Where a flat three-wire lead, 3.6 × 1.2 mm, leaves a micro servo's metal case, it needs protection from the edge, a gentle bend, and a hold that keeps tugs off the soldered joints. Take the case's outer end face as zero and the lead's centreline as the axis: the wall is 0.6 thick, with an opening 4.6 wide and 2.0 high that is open at the top until the upper case part closes it. Behind the wall there is room 6.4 wide, 2.1 above and 2.9 below the axis, and 2.4 deep; outside, 6 mm is free, and the lead then runs straight on. Order quantity: 10,000 a year.

The opening closes from above, so the grommet can be one piece, laid in and trapped. Silicone stays supple and seals against the metal, and it is moulded round a core that leaves the lead's passage.

The neck is 4.6 wide and 2.2 high, so the closing case squeezes it by 0.2. Inside, a catch of 5.4 × 4 × 1.5 hooks behind the wall above, below and at the sides. Outside, a flange of 6 × 3.4 × 1.2 covers the opening's edges. Neither can pass the opening, so the grommet stays put whichever way it is pushed.

A nose 3.6 long tapers from 5.6 × 2.7 to 5 × 2.2. It gets softer toward its tip and spreads the lead's bend. The whole stands out 4.8. The passage is 3.5 × 1.1, 0.1 under the lead each way, so it grips; bonding the lead in with silicone makes a tug end at the wall.

CAD program (CadQuery, mm):

```python
"""Grommet."""

import cadquery as cq

LENGTH = 22.9
WALL = 0.6
WIRE_D = 1.2
RIBBON_GRIP = 0.1  # the grommet grips the lead and is bonded to it with silicone, so a pull ends at the case
GROMMET_NECK_W, GROMMET_NECK_H, GROMMET_SQUEEZE = 4.6, 2, 0.1
GROMMET_FLANGE = (6, 3.4, 1.2)  # wide, high, thick
GROMMET_ROOT, GROMMET_TIP, GROMMET_NOSE_L = (5.6, 2.7), (5, 2.2), 3.6
GROMMET_CATCH = (5.4, 4, 1.5)  # it hooks behind the lower case part's wall below and the upper one's above


def rounded_rect(width, height, radius):
    return cq.Sketch().rect(width, height).vertices().fillet(radius).reset()


def grommet_body():
    """Along X, from the case's end face."""
    flange_w, flange_h, flange_t = GROMMET_FLANGE
    catch_w, catch_h, catch_t = GROMMET_CATCH
    flange = (
        cq.Workplane("YZ")
        .placeSketch(rounded_rect(flange_w, flange_h, 0.4))
        .extrude(flange_t)
        .faces(">X")
        .edges()
        .fillet(0.15)
    )
    nose = (
        cq.Workplane("YZ", origin=(flange_t, 0, 0))
        .placeSketch(
            rounded_rect(*GROMMET_ROOT, 0.3),
            rounded_rect(*GROMMET_TIP, 0.3).moved(cq.Location((0, 0, GROMMET_NOSE_L))),
        )
        .loft()
        .faces(">X")
        .edges()
        .fillet(0.2)
    )
    neck = (
        cq.Workplane("YZ")
        .rect(GROMMET_NECK_W, GROMMET_NECK_H + 2 * GROMMET_SQUEEZE)
        .extrude(-WALL)
    )
    catch = (
        cq.Workplane("YZ", origin=(-WALL, 0, 0))
        .placeSketch(rounded_rect(catch_w, catch_h, 0.3))
        .extrude(-catch_t)
    )
    return flange.union(nose).union(neck).union(catch)


ribbon = (
    cq.Workplane("YZ")
    .slot2D(2 * WIRE_D + WIRE_D - RIBBON_GRIP, WIRE_D - RIBBON_GRIP)
    .extrude(LENGTH, both=True)
)

result = grommet_body().cut(ribbon)
```
